- Job: ends the fixed column of a balancing arm and carries the slewing bearing housing.
- Datum: the flange's upper face, on the column axis.
- Above: the housing's own flange, 270 mm across and 20 mm thick, with eight M16 threads on a 238 mm circle, the first at 22.5°. Its spigot, 183.9 mm across, reaches 10 mm below the datum.
- Below: a column tube, 200 mm outside with an 8 mm wall. The screws go in from this side, with heads 24 mm across.
- Load: 11 kN m of bending from any direction, plus about 6 kN of weight.
- Indoors, dusty.
- 200 a year.

The bending decides the thickness. Eight screws on 238 mm share 11 kN m, so the worst pulls 4 × 11,000 / (8 × 0.238) = 23 kN. It acts 19 mm outside the tube. Over a 93 mm strip of 20 mm plate that gives about 71 MPa, which S235 carries and welds easily.

The ring is laser-cut from thicker plate and welded to the tube. It is then faced to 20 mm, bored and drilled, because welding would pull a finished face out of flat.

The 184 mm bore locates the spigot with 0.1 mm of play and runs flush with the tube's inside. The 270 mm outside matches the housing and leaves 7 mm of metal beyond the 17.5 mm holes. The screw heads stand 7 mm clear of the tube, which is the room for the weld.

CAD program (CadQuery, mm):

```python
"""Column flange. z = 0 is its underside; the datum, its upper face, is at z = 20."""

import cadquery as cq

CLEAR = {4: 4.5, 5: 5.5, 6: 6.6, 8: 9, 10: 11, 12: 13.5, 16: 17.5}
FLANGE_D = 270
FLANGE_T = 20
FLANGE_PCD = 238
FLANGE_SCREWS = 8
REGISTER_D = 184

flange = (
    cq.Workplane("XY")
    .circle(FLANGE_D / 2)
    .circle(REGISTER_D / 2)
    .extrude(FLANGE_T)
    .cut(
        cq.Workplane("XY")
        .polarArray(FLANGE_PCD / 2, 22.5, 360, FLANGE_SCREWS)
        .circle(CLEAR[16] / 2)
        .extrude(FLANGE_T)
    )
)

result = flange
```
